A small drone has two rotors that turn anticlockwise seen from above, with two of these blades each. We need 8,000 a year.

The blade turns on an upright 3 mm pin, 10 mm from the rotor axis. Use the pin as datum. Its root sits between two washers 3.6 mm apart, of which 0.2 mm must stay as play. Above the root a plate reaches 10.5 mm outward from the pin, and below it another reaches 5 mm; they are 4.2 mm apart. A post 4.6 mm across on the rotor axis stops the folded blade, which must swing at least 110° either way from straight.

Each blade lifts up to 3.75 N, and the rotor turns at up to 8,000 rpm. The tip may come no farther than 120 mm from the rotor axis. The moulder can't fill edges under 0.5 mm. Spin opens the blade, so it needs no lock.

I mould the blade in PA6-GF30 and gate it at the root, so that the glass fibres run along it, the way it is pulled. At about 3.5 g, with its centre 50 mm from the axis, it pulls with some 120 N at 8,000 rpm. The narrowest section under that pull is beside the pin hole: 5.8 × 3.4 mm, so 6 MPa. The lift acts some 70 mm from the pin and bends that section too, with 0.26 N m or 23 MPa at most, since the pull straightens the blade. Together that is just under 30 MPa, and the material bears some 100 MPa even when moist.

The root is a pad 3.4 mm thick and 9 mm wide with a 3.2 mm hole. As far as 11 mm out the blade stays flat, because a twisted section would strike the hub's upper plate. It flares there by 24° a side, which lets it swing 119° before it meets the post.

Beyond that it twists to 21° and eases to about 10° near the tip. From 47 mm outward this keeps the pitch near 127 mm. The tip is 108.5 mm from the pin. Thickness falls from 2.1 to 1.1 mm. The nose is round, and the trailing edge is bevelled from 0.85 to 0.5 mm, the thinnest that fills.

The model, in build123d:

```python
"""Anticlockwise blade."""

import math
from build123d import *

PIVOT_D = 3
ROOT_R = 4.5
ROOT_T = 3.4
ROOT_L = 14
ROOT_FLARE = 24
BLADE_PLAY = 0.2
BLADE_WALL, BLADE_BEVEL, BLADE_LAND = 0.85, 0.8, 0.5  # the nose is round; the trailing edge is bevelled from the least wall to the least land that fills
ROOT_LINE = ROOT_R - math.tan(math.radians(ROOT_FLARE))  # half width of the flare at the pivot
BLADE = [*((r, -ROOT_LINE - r * math.tan(math.radians(ROOT_FLARE)), ROOT_LINE + r * math.tan(math.radians(ROOT_FLARE)), 2.2, 0) for r in (-1, 3, 7, 11)),
         (16, -10.7, 10.9, 2.1, 9), (22, -11.8, 11.6, 2, 18), (29, -11.8, 11.2, 1.8, 21), (37, -11.2, 10.4, 1.7, 21), (47, -10.3, 9.4, 1.6, 19.5), (60, -9.1, 8.1, 1.4, 16),
         (75, -7.7, 6.7, 1.3, 13.5), (90, -6.5, 5.5, 1.2, 11.5), (100, -5.5, 4.6, 1.1, 10.5), (105, -4.8, 4.1, 1.1, 10), (109.5, -4.2, 3.7, 1.1, 9.5)]
BLADE_L, BLADE_TIP_R = 108.5, 3.9


def slope(degrees):
    return math.tan(math.radians(degrees))


AEROFOIL = {0: 0, 0.15: 0.73, 0.33: 1, 0.6: 0.7, 0.8: 0.3, 1: 0}  # from the nose's centre to the bevel: share of the way, share of the belly


def camber_line(trailing, leading, thick, angle):
    """Points (y, z, thickness) along the middle of a blade's section: the nose, the body's stations, the trailing edge."""
    chord, camber, nose = leading - trailing, 0.035 * min(angle / 10, 1), leading - BLADE_WALL / 2
    height = lambda y: y * slope(angle) + camber * (4 * (leading - y) * (y - trailing) / chord - 0.6 * chord)
    body = [(nose + (trailing + BLADE_BEVEL - nose) * share, BLADE_WALL + (thick - BLADE_WALL) * belly) for share, belly in AEROFOIL.items()]
    return [(leading, height(nose), 0), *((y, height(y), t) for y, t in body), (trailing, height(trailing), BLADE_LAND)]


def aerofoil(r, *sizes):
    """The blade's section at r: a cambered wing with a round nose and a bevelled trailing edge."""
    nose, *body, tail = [(Vector(r, y, z), t / 2) for y, z, t in camber_line(*sizes)]
    across = Vector(0, 0, 1).rotate(Axis.X, sizes[-1])
    upper, lower = ([middle + across * side * half for middle, half in body] for side in (1, -1))
    bevel = [upper[-1], *(tail[0] + Vector(0, 0, side * tail[1]) for side in (1, -1)), lower[-1]]
    return Wire([Edge.make_spline(upper, parameters=list(AEROFOIL)), *map(Edge.make_line, bevel, bevel[1:]),
                 Edge.make_spline(lower[::-1], parameters=[1 - share for share in reversed(AEROFOIL)]), Edge.make_three_point_arc(lower[0], nose[0], upper[0])])


spin = 1

with BuildPart() as part:
    add(Solid.make_loft([aerofoil(*row) for row in BLADE]))
    with BuildSketch(Plane.XY.offset(-10)):  # rounded tip
        with Locations((BLADE_L - BLADE_TIP_R - 1, -0.3)):
            Rectangle(12, 16, align=(Align.MIN, Align.CENTER))
            Ellipse(BLADE_TIP_R + 1, BLADE_TIP_R + 1.1, mode=Mode.SUBTRACT)
    extrude(amount=20, mode=Mode.SUBTRACT)
    with BuildSketch():  # root pad
        Circle(ROOT_R)
        Polygon((0, -ROOT_R), (ROOT_L, 0.7 - ROOT_R), (ROOT_L, ROOT_R - 0.7), (0, ROOT_R), align=None)
    extrude(amount=ROOT_T / 2, both=True)
    Cylinder((PIVOT_D + BLADE_PLAY) / 2, 2 * ROOT_T, mode=Mode.SUBTRACT)
    if spin < 0:
        mirror(about=Plane.XZ, mode=Mode.REPLACE)

result = part.part
```
